- Covers a planer's cutter and leads its chips back into a dust hood. Users take it off to change inserts.
- Datum: cutting plane under the cutter's axis; y along the feed, z up.
- Cutter: 46 mm in diameter, axis at z 23. Chips leave at 23 m/s.
- Cast carriage: side rims at z 53, x ±167.5 to ±173.5; M5 holes at (±176.5, 85); front wall at y 4; chip floor at z 42, from y 19.
- Hood: mouth at y 120, open from z 42 to 70. Its ears sit on the rims from y 97.
- Safety switch: plunger at x −100, z 88, to be held at y 17.9.
- Cutter latch: tab at x −172 to −180, z 54 to 63, to be held at y 28.
- A hand may lean on it with 100 N; the extractor sucks it down.
- 4,000 a year.

The cover is an ABS moulding with 2.5 mm walls. Its lid lies at z 70, level with the hood's mouth and 24 mm above the cutter.

The lid spans more than 330 mm, and a hand would bend it toward the cutter. Three vanes, 84 mm apart, therefore reach down to 0.3 mm above the chip floor and pass the load into the casting. They run with the chips, and their front edges slope back to stay 6 mm from the cutter.

Two lugs do the safety work. One presses the switch's plunger, the other holds the latch's tab, so removing the cover stops the motor and frees the latch.

The left ear has a round 5.5 mm hole and the right one a 7.5 mm slot, because a plastic part this wide varies and grows with warmth. The sides are cut back for the hood's ears. A shallow tray is moulded on top. All walls are drafted along the mould's pull, so the mould needs no slide.

CAD program (FreeCAD, mm):

```python
"""Chip guide."""

import math

import FreeCAD as App
import Part
from FreeCAD import Vector

DRAFT = 1
SHELL = 2.5
SPLIT = 42
WALL_TOP = 53
FRONT = 120
SIDE_X = 167.5
LATCH_PIVOT = (20, 45.5)
EAR_X = 176.5
GUIDE_EAR = 85
HOOD_EAR = 104
EAR_SLOT = 7.5
PORT_Z = 56
DUCT_H = 33
VANES, VANE_PITCH, VANE_T, VANE_GAP, VANE_Y = 3, 84, 1.9, 0.3, (6, 22, 118)  # under the chip guide: their gap to the chip floor, and where root and foot begin and both end
SAFETY, SAFETY_Y = (-100, 88), 4.87  # the switch that the chip guide holds closed, and the wall that it sits behind

LATCH_TAB = 8
DUCT_TOP = PORT_Z + DUCT_H / 2
BACK = 4.5

Z = Vector(0, 0, 1)


def tapered(points, height, taper=DRAFT):
    """A prism on a convex, counterclockwise outline, its sides leaning inward by taper degrees."""
    inset = height * math.tan(math.radians(taper))
    top = []
    for before, point, after in zip(points[-1:] + points[:-1], points, points[1:] + points[:1]):
        m = Z.cross((point - before).normalize())
        n = Z.cross((after - point).normalize())
        top.append(point + (m + n) * (inset / (1 + m.dot(n))) + Z * height)
    outlines = [points, top]
    for i in range(len(points)):
        outlines.append([points[i - 1], points[i], top[i], top[i - 1]])
    faces = [Part.Face(Part.makePolygon(o + o[:1])) for o in outlines]
    return Part.makeSolid(Part.makeShell(faces))


def block(width, depth, height, center, taper=DRAFT):
    """A tapered block, center being the middle of its base."""
    x, y = width / 2, depth / 2
    corners = [(-x, -y), (x, -y), (x, y), (-x, y)]
    return tapered([center + Vector(a, b, 0) for a, b in corners], height, taper)


def rounded(width, depth, r, height, center):
    """A tapered block with conical corners, of radius r at the base."""
    x, y = width / 2 - r, depth / 2 - r
    r_top = r - height * math.tan(math.radians(DRAFT))
    corners, cones = [], []
    for i, (a, b) in enumerate([(x, y), (-x, y), (-x, -y), (x, -y)]):
        place = App.Placement(center + Vector(a, b, 0), App.Rotation(Z, 90 * i))
        corner = Part.makeBox(2 * r, 2 * r, height)
        corner.Placement = place
        corners.append(corner)
        cone = Part.makeCone(r, r_top, height, Vector(0, 0, 0), Z, 90)
        cone.Placement = place
        cones.append(cone)
    return block(width, depth, height, center).cut(corners).fuse(cones).removeSplitter()


def lug_outline(inset):
    """The U of the safety lug, its edges moved inward by inset."""
    half = [
        (10 - inset, inset),
        (10 - inset, 8 - inset),
        (7.5 + inset, 8 - inset),
        (7.5 + inset, SHELL - inset),
    ]
    return half + [(-x, y) for x, y in reversed(half)]


lid, (nose, foot, tail) = DUCT_TOP - SHELL, VANE_Y

# stand on the chip floor, and keep the lid off the cutter under a hand or the extractor's suction
vanes = Part.makeCompound([
    block(
        VANE_T,
        tail - nose,
        lid - SPLIT - VANE_GAP,
        Vector((i - (VANES - 1) / 2) * VANE_PITCH, (nose + tail) / 2, lid),
        taper=0.55,
    )
    for i in range(VANES)
]).mirror(Vector(0, 0, lid), Z)
vane_noses = Part.Face(Part.makePolygon([
    Vector(-SIDE_X, y, z)
    for y, z in [(0, lid), (nose, lid), (foot, SPLIT), (0, SPLIT), (0, lid)]
])).extrude(Vector(2 * SIDE_X, 0, 0))
vanes = vanes.cut(vane_noses)

# the duct's roof and side walls, with an ear on each side
guide = block(2 * 171, FRONT - BACK, DUCT_TOP - WALL_TOP, Vector(0, (BACK + FRONT) / 2, WALL_TOP))
ears = rounded(2 * 185, 16, 5, 3, Vector(0, GUIDE_EAR, WALL_TOP))
channel = block(2 * (171 - SHELL), 160, lid - WALL_TOP, Vector(0, 60, WALL_TOP))
guide = guide.fuse(ears).cut(channel).fuse(vanes)

# room for the hood's ears
notches = [
    block(5, 125 - (HOOD_EAR - 9), 3.5, Vector(x, (HOOD_EAR - 9 + 125) / 2, WALL_TOP))
    for x in (-170.5, 170.5)
]
guide = guide.cut(notches)

# A hole in the left ear, and a slot in the right one for the plastic's scatter and growth.
ear_hole = Part.makeCylinder(5.5 / 2, 3, Vector(-EAR_X, GUIDE_EAR, WALL_TOP))
r, half = 5.5 / 2, (EAR_SLOT - 5.5) / 2
a, b, c, d = Vector(-half, -r, 0), Vector(half, -r, 0), Vector(half, r, 0), Vector(-half, r, 0)
slot_wire = Part.Wire([
    Part.LineSegment(a, b).toShape(),
    Part.Arc(b, Vector(half + r, 0, 0), c).toShape(),
    Part.LineSegment(c, d).toShape(),
    Part.Arc(d, Vector(-half - r, 0, 0), a).toShape(),
])
ear_slot = Part.Face(slot_wire).extrude(Vector(0, 0, 3))
ear_slot.translate(Vector(EAR_X, GUIDE_EAR, WALL_TOP))
guide = guide.cut(ear_hole).cut(ear_slot)

# presses the safety switch
lug_h = SAFETY[1] + 5 - (DUCT_TOP - 1)
lug_wires = []
for z, inset in [(0, 0), (lug_h, lug_h * math.tan(math.radians(DRAFT)))]:
    points = [
        Vector(SAFETY[0] + x, SAFETY_Y + 12.7 + y, DUCT_TOP - 1 + z)
        for x, y in lug_outline(inset)
    ]
    lug_wires.append(Part.makePolygon(points + points[:1]))
lug = Part.makeLoft(lug_wires, True, True)
guide = guide.fuse(lug)

# holds the cutter latch clear
y = LATCH_PIVOT[0] + LATCH_TAB
latch_stop = tapered(
    [
        Vector(-170, y, WALL_TOP),
        Vector(-170, y + 5, WALL_TOP),
        Vector(-180, y + SHELL, WALL_TOP),
        Vector(-180, y, WALL_TOP),
    ],
    9.5,
)
guide = guide.fuse(latch_stop)

# tool tray
tray = rounded(260, 48, 8, 7, Vector(0, 86, DUCT_TOP - 1))
tray_pocket = rounded(
    260 - 2 * 1.5, 48 - 2 * 1.5, 8 - 1.5, 6, Vector(0, 86, DUCT_TOP + 6)
).mirror(Vector(0, 0, DUCT_TOP + 6), Z)
guide = guide.fuse(tray).cut(tray_pocket)

result = guide.removeSplitter()
Part.show(result)
```
